Design the service door of a robot's control cabinet, 300 a year. Datum: the centre of the wall opening, on the wall's outer face. The opening is 600 mm wide and 700 high, with 10 mm corners. Two steel hinges, Ø14 × 80, have their axis 327 mm to one side and 7 in front of the wall, at 250 above and below centre. A quarter-turn lock with a 19 mm body sits 278 mm to the other side at mid-height; its cam needs the door's front 15 mm off the wall. A foam strip, 15 wide and 17.5 thick, must run unbroken round the opening and be squeezed to about 13. Cooling air enters through a snap-in filter 250 mm below centre: body 128 square, face 156 square. The hall is dusty. The door is opened by hand and also carries an earth stud.

A shallow tray folded from one sheet gives a flat front and stiff edges, and turns the long cut edges to the wall. I use 2 mm DC01, laser-cut and bent, then powder coated; steel lets hinges and earth stud be welded on.

The door is 640 × 740 mm, 20 over the opening on every side, which brings its edge to the hinge barrels. The returns are 14 deep and stop 1 mm short of the wall. The inside face is then 13 mm from the wall, the foam's squeezed height. Of the 20 mm overlap, the strip takes 15 and starts 4.5 in from the edge, just past the bend, which ends at 4.

The lock's hole is cut Ø19.5. Powder coat, 0.06 to 0.1 a side, takes up to 0.2 off it, which leaves the 19 mm body at least 0.3 of room; a Ø19.2 hole could leave it none. The filter's cut-out is 129 square, 1 mm over its body, for powder coat and cutting scatter. The returns run on into the corners to close them. A hand that pulls the door open closes round their free edges, and square from the laser these can cut it. So they are broken by 0.3 mm all round before coating, and the short cuts at the corners are filed to match.

The part in build123d (millimetres):

```python
"""Door. The origin is the opening's centre, but z = 0 lies on the returns' edges, 1 mm in front of the wall. +z points away from the wall, +x to the hinges, +y down."""

from build123d import *

SHEET = 2
BEND = 2
EDGE_BREAK = 0.3  # on the returns' free edges, which a hand closes round
VENT_CUT, INLET_DROP = 128, 250  # the air comes in low, so far under the door's middle
DOOR_CUT = (600, 700)
DOOR_LAP = 20
DOOR_DEPTH = 14
LOCK_D = 19
LOCK_PLAY = 0.5  # the lock's hole is so much wider than its body; powder coat takes up to 0.2 of it
LOCK_IN = 42
CUT_PLAY = 1  # the filter's cut-out is so much wider than its body
Z = Vector(0, 0, 1)
LOW = (Align.CENTER, Align.CENTER, Align.MIN)


def outline(points, plane=Plane.XZ):
    """A closed sketch through (u, v) or (u, v, corner radius)."""
    with BuildSketch() as flat:
        with BuildLine():
            Polyline(*[p[:2] for p in points], close=True)
        make_face()
        for u, v, radius in (p for p in points if len(p) > 2):
            fillet(flat.vertices().sort_by_distance((u, v, 0))[0], radius)
    return plane * flat.sketch


def folded(points, plane, thick=SHEET, radius=BEND):
    """The section of a bent sheet: one face follows the points, the metal lies to their left."""
    path = [Vector(p) for p in points]
    ways = [(b - a).normalized() for a, b in zip(path, path[1:])]
    near, far = [], []
    for at, before, after in zip(path, ways[:1] + ways, ways + ways[-1:]):
        side, turn = Z.cross(before + after) / (1 + before.dot(after)), before.cross(after).Z
        radii = ((radius + thick,), (radius,)) if turn > 1e-6 else ((radius,), (radius + thick,)) if turn < -1e-6 else ((), ())
        near.append((at.X, at.Y, *radii[0]))
        far.append((*tuple(at + side * thick)[:2], *radii[1]))
    return outline(near + far[::-1], plane)


TANGENT = SHEET + BEND
DOOR = (DOOR_CUT[0] + 2 * DOOR_LAP, DOOR_CUT[1] + 2 * DOOR_LAP, DOOR_DEPTH)


def tray(length, width, depth, feet=0):
    """A sheet folded down on four sides to z = 0. Feet, if asked for, stand out at +x and +y; the door has none."""
    for size, other, plane, turned in ((length, width, Plane.XZ, 0), (width, length, Plane.YZ, 90)):
        start = [(size / 2 + feet, SHEET), (size / 2, SHEET)] if feet else [(size / 2, 0)]
        extrude(folded([*start, (size / 2, depth), (-size / 2, depth), (-size / 2, 0)], plane), other / 2 - TANGENT - 0.5, both=True)
        for way in (-1, 1):  # the walls run on to close the corners
            low = TANGENT + 0.5 if feet and way > 0 else 0
            with Locations(Rot(0, 0, turned) * Pos(way * (size - SHEET) / 2, 0, low)):
                Box(SHEET, other - (1 if turned else 2 * SHEET + 1), depth - TANGENT - 0.5 - low, align=LOW)


with BuildPart() as door:
    tray(*DOOR)
    chamfer(door.edges().group_by(Axis.Z)[0], EDGE_BREAK)
    with Locations((LOCK_IN - DOOR[0] / 2, 0, DOOR_DEPTH)):
        Hole((LOCK_D + LOCK_PLAY) / 2, SHEET)
    with BuildSketch(Plane.XY.offset(DOOR_DEPTH)):
        with Locations((0, INLET_DROP)):
            RectangleRounded(VENT_CUT + CUT_PLAY, VENT_CUT + CUT_PLAY, 2)
    extrude(amount=-SHEET, mode=Mode.SUBTRACT)

result = door.part
```
